This fitting joins a drive chain to the toe of a pedal's footboard. Take the fixing screw as datum: an M4 button-head in the board's flat top, y pointing forward.

The chain pin is 2.3 mm in diameter, lies across the board at y 12, and is level with the top face. Its connecting link has three plates, each 6 mm high: a middle one 1.5 mm thick on the centre line, and two outer ones 11.35 mm apart inside.

The board is 35 mm wide here and ends at y 7, with a 16 mm wide notch in its end from y 5. A toe stop stands 7.5 mm behind the screw.

Each hard stroke pulls up with 280 N, for up to 20 million strokes. Shoes pass over it, so keep it low. Sweat and dust are normal. 6,000 a year.

The chain pries the link up about its rear edge, so bending peaks at the screw hole: 280 N × 12 mm over a section 14.3 mm wide and 4 mm high, or about 90 MPa. That is too much for die-cast zinc over millions of strokes, and more height would meet the shoe. So the link is 42CrMo4, investment cast because the shape is small and curved, then drilled and nickel plated.

The foot is 19 mm wide and ends 7 mm behind the screw, just clear of the toe stop. It narrows through rounded corners to an 11 mm eye, which fits between the outer plates and lies just in front of the board's end.

A 1.9 mm slot takes the middle plate and starts 3.4 mm behind the pin, clear of the plate's 3 mm end radius. The pin hole is 2.4 mm.

The model, in FreeCAD:

```python
"""Toe link."""

import math
import FreeCAD as App
import Part
from FreeCAD import Vector

PLATE_H = 6
CHAIN_PIN = 2.3
MIDDLE_SLOT = 1.9
EYE_W = 11
TOE_SCREW_Y = 290
TOE_PIN_Y = 302
TOE_LINK_H = 4

TOE_REACH = TOE_PIN_Y - TOE_SCREW_Y
EYE_R = 2.8


def core(at, along, d, depth, draft):
    """The tapered pin that leaves a hole in a casting or moulding."""
    return Part.makeCone(
        d / 2, d / 2 - depth * math.tan(math.radians(draft)), depth, Vector(*at), Vector(*along)
    )


def middle_slot(y, z):
    """Room for the middle plate of the connecting link whose pin lies there."""
    return Part.makeBox(
        MIDDLE_SLOT,
        2 * PLATE_H,
        2 * PLATE_H,
        Vector(-MIDDLE_SLOT / 2, y - PLATE_H / 2 - 0.4, z - PLATE_H),
    )


def toe_link_casting():
    half = [(9.5, -7), (9.5, 4.5), (EYE_W / 2, 7.5), (EYE_W / 2, TOE_REACH + 3)]
    outline = half + [(-x, y) for x, y in reversed(half)]
    wire = Part.makePolygon([Vector(x, y, -TOE_LINK_H) for x, y in outline + outline[:1]])
    plan = Part.Face(wire).extrude(Vector(0, 0, 2 * TOE_LINK_H))
    # the heel, the shoulders, then the corners beside the eye
    for y, radius in [(-7, 1), (4.5, 1.5), (7.5, 2)]:
        edges = [
            e
            for e in plan.Edges
            if e.BoundBox.ZLength > TOE_LINK_H and abs(e.CenterOfMass.y - y) < 0.01
        ]
        plan = plan.makeFillet(radius, edges)

    s = EYE_R * math.sqrt(0.5)
    eye_start = Vector(-EYE_W, TOE_REACH - EYE_R, 0)
    eye_end = Vector(-EYE_W, TOE_REACH, EYE_R)
    eye = Part.Arc(eye_start, Vector(-EYE_W, TOE_REACH + s, -s), eye_end).toShape()
    lines = Part.makePolygon([
        eye_end,
        Vector(-EYE_W, 6, TOE_LINK_H),
        Vector(-EYE_W, -8, TOE_LINK_H),
        Vector(-EYE_W, -8, 0),
        eye_start,
    ])
    side = Part.Face(Part.Wire([eye] + lines.Edges)).extrude(Vector(2 * EYE_W, 0, 0))
    return (
        plan.common(side)
        .cut(core((0, 0, TOE_LINK_H), (0, 0, -1), 4.7, TOE_LINK_H, 2))
        .cut(middle_slot(TOE_REACH, 0))
    )


toe_hole = Part.makeCylinder(
    (CHAIN_PIN + 0.1) / 2,
    EYE_W + 2,
    Vector(-EYE_W / 2 - 1, TOE_REACH, 0),
    Vector(1, 0, 0),
)

result = toe_link_casting().cut(toe_hole).removeSplitter()
Part.show(result)
```
